Air from a 3 mm hose, on an M3 nipple 6 mm long that points outward, has to turn up into a flat polypropylene pouch through a 3 mm hole in its film; the datum is the middle of the pouch's end, x outward, z = 0 on the film's underside, and the hole is at x = -14, y = 12. The film is to be joined to this part all round the hole, and two 4 mm pegs come down through both at x = -5, y = ±22, to z = -6. A clip below offers ledges at z = -3.15, from 24.5 to 27.7 mm on each side of the middle, and a floor at z = -6.15 between them; pressure and the pouch's pull press the part down with up to 25 N, and we use 20 a year.

The film is polypropylene, so the part is too: then a heated ring can weld the two round the hole, without glue, which holds badly on this plastic.

It is a bar, 55 mm wide and 21 mm long, whose ends reach over the clip's ledges. Most of it is only 3 mm thick. An M3 thread needs more, so a boss 12 mm wide and 6 mm thick stands at y = 12, which leaves 1.5 mm above and below the thread and rests on the clip's floor. The bar stands out 2 mm beyond the pouch's end, where the nipple's ring seals on its face.

The nipple's hole runs in 16 mm and meets a 3 mm hole drilled from above, 3.5 mm deep. Two 4.5 mm holes clear the pegs. For 20 a year I saw it from strip, mill the wings down beside the boss, and drill; there is no mould to pay for.

CAD program (CadQuery, mm):

```python
"""Pouch inlet. A bar that the inner film is welded onto, round its port; its boss takes the feedback hose's nipple. The origin is the middle of the pouch's end."""

import cadquery as cq

LEAD = 0.5  # how far the port is drilled past the axis of the nipple's hole
NIPPLE_D = 3
NIPPLE_PITCH = 0.5
TAP_DRILL, TAP_DEPTH = NIPPLE_D - NIPPLE_PITCH, 7
TRAY_L = 76
PEG_HOLE = 4.5
PEG_X = 71
PEG_Y = 22
PLUG_W, PLUG_L, PLUG_OUT, PLUG_WING = 55, 21, 2, 3  # the inlet bar under the pouch's end
PLUG_T, PLUG_Y, PLUG_BOSS = 6, 12, 12  # and its boss
PORT_D, PORT_X = 3, 62  # the air's way up through the inner film


def nipple_port(depth, mouth=NIPPLE_D):
    """The hollow for an M3 nipple, from its mouth at z = 0 down: the tapped hole, drawn at the thread's outer size, then the airway, at the tap drill's size."""
    tapped = cq.Workplane("XY").circle(mouth / 2).extrude(-TAP_DEPTH)
    airway = cq.Workplane("XY").circle(TAP_DRILL / 2).extrude(-depth)
    return tapped.union(airway)


PEGS = [(PEG_X - TRAY_L, y) for y in (PEG_Y, -PEG_Y)]
DRILL_POINT = 0.3
PORT_DEPTH = PLUG_T / 2 + LEAD
FEED_DEPTH = PLUG_OUT + TRAY_L - PORT_X

feed = (
    nipple_port(FEED_DEPTH)
    .rotate((0, 0, 0), (0, 1, 0), 90)
    .translate((PLUG_OUT, PLUG_Y, -PLUG_T / 2))
)
port = (
    cq.Workplane("XZ", origin=(PORT_X - TRAY_L, PLUG_Y, 0))
    .polyline([
        (0, 0),
        (PORT_D / 2, 0),
        (PORT_D / 2, -PORT_DEPTH),
        (0, -PORT_DEPTH - DRILL_POINT * PORT_D),
    ])
    .close()
    .revolve(360, (0, 0, 0), (0, 1, 0))
)
boss = cq.Workplane("XY", origin=(PLUG_OUT - PLUG_L, PLUG_Y, -PLUG_T)).box(
    PLUG_L, PLUG_BOSS, PLUG_T, centered=(False, True, False)
)
plug = (
    cq.Workplane("XY", origin=(PLUG_OUT - PLUG_L, 0, -PLUG_WING))
    .box(PLUG_L, PLUG_W, PLUG_WING, centered=(False, True, False))
    .union(boss)
    .cut(feed)
    .cut(port)
    .faces(">Z")
    .workplane(origin=(0, 0, 0))
    .pushPoints(PEGS)
    .hole(PEG_HOLE)
)

result = plug
```
